A linear actuator tilts a water cannon. Its rear eye turns on a pin between two of these parts, one on each side.

Datum: the pin's axis; x rearward, z up, in mm.

- Pin: 8 diameter shoulder screw, clamped across both parts; the eye needs 14 between them.
- Mounting plate: stainless 304, upright, with its rear face at x = -44 and its lower edge at z = 32. Permanent joint.
- The actuator runs forward and 15 to 20 degrees down. Its case begins 14 from the pin, reaches 15 above and below its own line, and is wider than the gap between the parts.
- Peak force 1.35 kN along the actuator, shared by the two.
- Wet and hot surroundings.
- 200 a year.

The pin hangs below and behind the mounting plate, so the lug is a flat crank, laser-cut from 6 mm stainless 304 and welded on edge to the plate's rear face. The weld line is 56 mm long, from z = 34 to 90.

From there the lug runs back and down to the pin in a neck 23 mm wide. Each lug takes 675 N. At the neck, 24 mm above the pin, that gives about 16 N m and 30 MPa. On the 8 mm pin the bearing pressure is 14 MPa.

In front of the pin the lug ends after 11 mm, with 10 mm corner radii. The actuator's case is wider than the gap and would strike a longer lug; as drawn, nearly 3 mm stay free through the swing. The hole is 8.2 mm, an easy fit for the clamped screw. Both lugs are the same blank.

The part in FreeCAD (millimetres):

```python
"""Actuator lug, drawn flat: x runs rearward and y up, and the pin's axis is at ACTUATOR_PIN, not at the origin."""

import math

import FreeCAD as App
import Part
from FreeCAD import Vector

PLATE = 6
EYE_HOLE = 8.2
ACTUATOR_PIN = (-20, 620)
BOX_X = -64


def outline(corners):
    """A face through corners (x, y) or (x, y, radius)."""
    points = [Vector(c[0], c[1], 0) for c in corners]
    bends = []
    for i, corner in enumerate(corners):
        p = points[i]
        if len(corner) == 2:
            bends.append([p])
            continue
        radius = corner[2]
        back = (points[i - 1] - p).normalize()
        ahead = (points[(i + 1) % len(points)] - p).normalize()
        half = back.getAngle(ahead) / 2
        setback = radius / math.tan(half)
        middle = p + (back + ahead).normalize() * (radius / math.sin(half) - radius)
        bends.append([p + back * setback, middle, p + ahead * setback])
    edges = []
    for i, bend in enumerate(bends):
        edges.append(Part.LineSegment(bends[i - 1][-1], bend[0]).toShape())
        if len(bend) > 1:
            edges.append(Part.Arc(*bend).toShape())
    return Part.Face(Part.Wire(edges))


x, z = ACTUATOR_PIN
part = outline([(BOX_X, 710), (BOX_X, 654), (x - 11, z + 24, 10), (x - 11, z - 11, 10), (x + 12, z - 11, 10), (x + 12, 660, 20), (BOX_X + 10, 710)]).extrude(Vector(0, 0, PLATE))
part = part.cut(Part.makeCylinder(EYE_HOLE / 2, PLATE + 2, Vector(x, z, -1)))

result = part
Part.show(result)
```
